Design the shaft of a robot servo motor; 3,000 a year. Positions in mm run rearwards from the motor's mounting face.
- Pinion: −41 to −23.5, bore tapered 1:10, 12 at its rear, 3 mm key, M5 end screw.
- Oil seal for 17: −21.5 to −14.5.
- Front bearing 17 × 12: from −6.5, fixed both ways. Rear bearing 15 × 9: from 199.6, shoulder about 17.
- Rotor core: bore 22, 29 to 134, bonded, with a 4.9 wide tongue reaching in to radius 9.4. A 4 mm ring at each end.
- Brake hub: bore 18, 151.5 to 167.5, pressed, 6 mm key.
- Resolver rotor: bore 9.52, 213.2 to 229.2, 2 mm key in line with the core's tongue, held by a tolerance ring.
- A tool screws into the rear end (M4).
- Peak 12 N m. At −34 the teeth push 1,030 N tangentially, 388 N radially and 276 N axially, reversing. Top speed 5,000 rpm.

Bending governs at the front. At the front bearing's rear edge the moment is about 37 N m, and the 16.5 mm relief there sees 84 MPa. At the pinion's root it is 13.6 N m, or 79 MPa. Both reverse every turn, so the steel is tempered 42CrMo4, and the root has a 1 mm fillet, hardened and ground.

The shaft is turned from bar and its seats are ground between centres. Diameters step down both ways from a 27 mm collar, against which the front ring and the core stack, so every piece slides on from its own end. The seal track is 16.95 mm, which the bearing passes without scoring it. At top speed the lip rubs at 4.4 m/s, too fast for steel that is only tempered, so the track is hardened too, to at least 55 HRC, and plunge-ground so that no spiral marks pump oil past the lip.

A shoulder and a circlip groove fix the front bearing. The hub's press seat is only 10 mm long, so the key enters before the fit grips. All keyways lie in one line, which ties the resolver to the magnets. The core's keyway opens to the rear for its tongue.

The part in CadQuery (millimetres):

```python
"""Shaft."""

import math
import cadquery as cq

LEAD_IN = 0.5  # chamfer on the seal track's front edge
PITCH = {3: 0.5, 4: 0.7, 5: 0.8}
GLUE_GAP = 0.03  # on the diameter of a bonded seat
FRONT_L = 26.5
FRONT_BEARING = (17, 40, 12)
FRONT_BEARING_Z = -6.5
REAR_BEARING = (15, 32, 9)  # 6002, floating
WAVE_H = 2.1
CLIP_GROOVE_D = 16.2
CLIP_GROOVE_W = 1.1
FRAME_L = 141
STACK_Z = 29
CORE_BORE = 22
CORE_KEYWAY_W = 5
CORE_KEYWAY_FLOOR = 9.3
RING_T = 4
PINION_Z = -41
PINION_L = 17.5
PINION_BORE = 12
PINION_TAPER = 1 / 10
PINION_PRESS = 0.015
STUB_END_Z, STUB_FILLET = PINION_Z + PINION_L + 0.5, 1  # hardened and ground: 80 MPa of bending at peak torque, a safety of 1.8 against fatigue
PINION_KEY, PINION_KEY_Z = (3, 10, 1.8, 1.4), -32  # DIN 6885: side, length, depth in shaft and in hub
PINION_KEY_D = PINION_BORE - PINION_TAPER * (PINION_Z + PINION_L - PINION_KEY_Z)
REAR_Z, REAR_L = FRONT_L + FRAME_L, 45
BRAKE_SEAT = 33
BRAKE_L = 26
BRAKE_GAP = 0.2
BRAKE_Z = REAR_Z + BRAKE_SEAT - BRAKE_L
ARMATURE_T = 6
ARMATURE_Z = BRAKE_Z - BRAKE_GAP - ARMATURE_T
BRAKE_HUB_L = 16
BRAKE_HUB_BORE = 18
BRAKE_HUB_CLEAR = 0.8
BRAKE_HUB_Z = ARMATURE_Z - BRAKE_HUB_CLEAR - BRAKE_HUB_L
BRAKE_HUB_PRESS, BRAKE_HUB_SEAT_L = 0.03, 10  # in a reamed bore; the key has entered before the fit grips
BRAKE_KEY = (6, 14, 3.5, 2.8)  # DIN 6885
BOSS_RECESS_L = 1.8  # how deep the resolver's housing sits in the motor's rear housing
BOSS_Z = REAR_Z + REAR_L - BOSS_RECESS_L
BOSS_FLOOR = 2.5
RESOLVER_L = 16
RESOLVER_BORE = 9.52
RESOLVER_Z = BOSS_Z + BOSS_FLOOR
TOLERANCE_RING_D, TOLERANCE_RING_W, TOLERANCE_RING_Z = 8.5, 6, RESOLVER_Z + 2.5
RESOLVER_KEY, RESOLVER_KEY_Z = (2, 6, 1.2, 1), RESOLVER_Z + 12.5  # DIN 6885, in line with the core's keyway
REAR_BEARING_Z = BOSS_Z - WAVE_H - REAR_BEARING[2]
SHAFT_Z = PINION_Z + 2
K5, SLIP, TRACK_UNDER, SHAFT_EDGE = 0.01, 0.02, 0.05, 0.3
SHAFT_STEPS = [
    (FRONT_BEARING[0] - TRACK_UNDER, FRONT_BEARING_Z - CLIP_GROOVE_W / 2),  # seal track, which the bearing passes without scoring it
    (FRONT_BEARING[0] + K5, FRONT_BEARING_Z + FRONT_BEARING[2]),
    (23, STACK_Z - RING_T - 4),
    (27, STACK_Z - RING_T),  # collar
    (CORE_BORE - GLUE_GAP, BRAKE_HUB_Z),
    (BRAKE_HUB_BORE + BRAKE_HUB_PRESS, BRAKE_HUB_Z + BRAKE_HUB_SEAT_L),
    (BRAKE_HUB_BORE - 0.2, REAR_BEARING_Z),  # its flat end is 17.2 across, as the 6002 asks
    (REAR_BEARING[0] + K5, BOSS_Z - 1),
    (12, RESOLVER_Z),
    (RESOLVER_BORE - SLIP, RESOLVER_Z + RESOLVER_L + 1),
]
SHAFT_END_Z = SHAFT_STEPS[-1][1]
RELIEF_W, RELIEF_DEPTH = 1.3, 0.25
SHAFT_GROOVES = [  # floor diameter, front flank, width
    (CLIP_GROOVE_D, FRONT_BEARING_Z - CLIP_GROOVE_W, CLIP_GROOVE_W),
    (FRONT_BEARING[0] - 2 * RELIEF_DEPTH, SHAFT_STEPS[1][1] - RELIEF_W, RELIEF_W),
    (CORE_BORE - 2 * RELIEF_DEPTH, SHAFT_STEPS[3][1], RELIEF_W),
    (BRAKE_HUB_BORE - 2 * RELIEF_DEPTH, BRAKE_HUB_Z, RELIEF_W),
    (REAR_BEARING[0] - 2 * RELIEF_DEPTH, REAR_BEARING_Z, RELIEF_W),
    (RESOLVER_BORE - 2 * RELIEF_DEPTH, RESOLVER_Z, RELIEF_W),
    (TOLERANCE_RING_D, TOLERANCE_RING_Z, TOLERANCE_RING_W),
]
BRAKE_KEY_Z = BRAKE_HUB_Z + BRAKE_HUB_L - BRAKE_KEY[1] / 2
CORE_KEYWAY_Z = (STACK_Z - CORE_KEYWAY_W / 2, BRAKE_HUB_Z + CORE_KEYWAY_W / 2)  # open to the rear
SHAFT_KEYWAYS = {  # width, length, radius of the floor, middle
    "pinion": (*PINION_KEY[:2], PINION_KEY_D / 2 - PINION_KEY[2], PINION_KEY_Z),
    "rotor core": (CORE_KEYWAY_W, CORE_KEYWAY_Z[1] - CORE_KEYWAY_Z[0], CORE_KEYWAY_FLOOR, sum(CORE_KEYWAY_Z) / 2),
    "brake hub": (*BRAKE_KEY[:2], BRAKE_HUB_BORE / 2 - BRAKE_KEY[2], BRAKE_KEY_Z),
    "resolver": (*RESOLVER_KEY[:2], RESOLVER_BORE / 2 - RESOLVER_KEY[2], RESOLVER_KEY_Z),
}
PINION_SCREW, TOOL_SCREW, SHAFT_THREAD, SHAFT_DRILLED, CENTRE_D = 5, 4, 10, 13, 6  # threads in the two ends; the rear one takes the backlash tool


def lean(height, angle):
    return height * math.tan(math.radians(angle))


def turned(*corners):
    """Solid of the half section through (radius, z) corners, revolved about z."""
    return cq.Workplane("XZ").polyline(corners).close().revolve(360, (0, 0), (0, 1))


def tapped_hole(size, thread, drilled):
    """Blind, from z = 0 downward, with the drill's point."""
    core = (size - PITCH[size]) / 2
    return turned((0, 0), (size / 2, 0), (size / 2, -thread), (core, -thread), (core, -drilled), (0, -drilled - lean(core, 31)))


def taper(z, press=0):
    """(radius, z) on the pinion's seat."""
    return (PINION_BORE + press - PINION_TAPER * (PINION_Z + PINION_L - z)) / 2, z


STUB_OUTLINE = [(taper(SHAFT_Z, PINION_PRESS)[0] - SHAFT_EDGE, SHAFT_Z), taper(SHAFT_Z + SHAFT_EDGE, PINION_PRESS), taper(STUB_END_Z, PINION_PRESS)]


def shaft_outline():
    """(radius, z) from the stub's shoulder to the rear, with a lead-in on each step; the first is the seal's."""
    corners, start = [], STUB_END_Z
    for k, (d, end) in enumerate(SHAFT_STEPS):
        r, lead = d / 2, SHAFT_EDGE if k else LEAD_IN
        before, after = (SHAFT_STEPS[n][0] if 0 <= n < len(SHAFT_STEPS) else 0 for n in (k - 1, k + 1))
        corners += [(r - lead, start), (r, start + lead)] if before < d - 2 * lead else [(r, start)]
        corners += [(r, end - SHAFT_EDGE), (max(r - SHAFT_EDGE, after / 2), end)] if after < d - 2 * TRACK_UNDER else [(r, end)]
        start = end
    return list(dict.fromkeys(corners))


shaft = turned((0, SHAFT_Z), *STUB_OUTLINE, *shaft_outline(), (0, SHAFT_END_Z))
shaft = (
    shaft.edges("%CIRCLE")
    .filter(lambda edge: abs(edge.radius() - STUB_OUTLINE[-1][0]) < 0.01 and edge.Center().z < 0)
    .fillet(STUB_FILLET)
)

for floor, start, width in SHAFT_GROOVES:
    shaft = shaft.cut(turned((floor / 2, start), (20, start), (20, start + width), (floor / 2, start + width)))

for width, length, floor, middle in SHAFT_KEYWAYS.values():
    keyway = cq.Workplane("YZ", origin=(floor, 0, middle)).slot2D(length, width, 90).extrude(width)
    shaft = shaft.cut(keyway)

centre = turned((0, 0), (CENTRE_D / 2, 0), (0, -lean(CENTRE_D / 2, 60)))  # centre for turning and grinding
for end, size, turn in ((SHAFT_Z, PINION_SCREW, 180), (SHAFT_END_Z, TOOL_SCREW, 0)):
    for tool in (tapped_hole(size, SHAFT_THREAD, SHAFT_DRILLED), centre):
        shaft = shaft.cut(tool.rotate((0, 0, 0), (1, 0, 0), turn).translate((0, 0, end)))

result = shaft
```
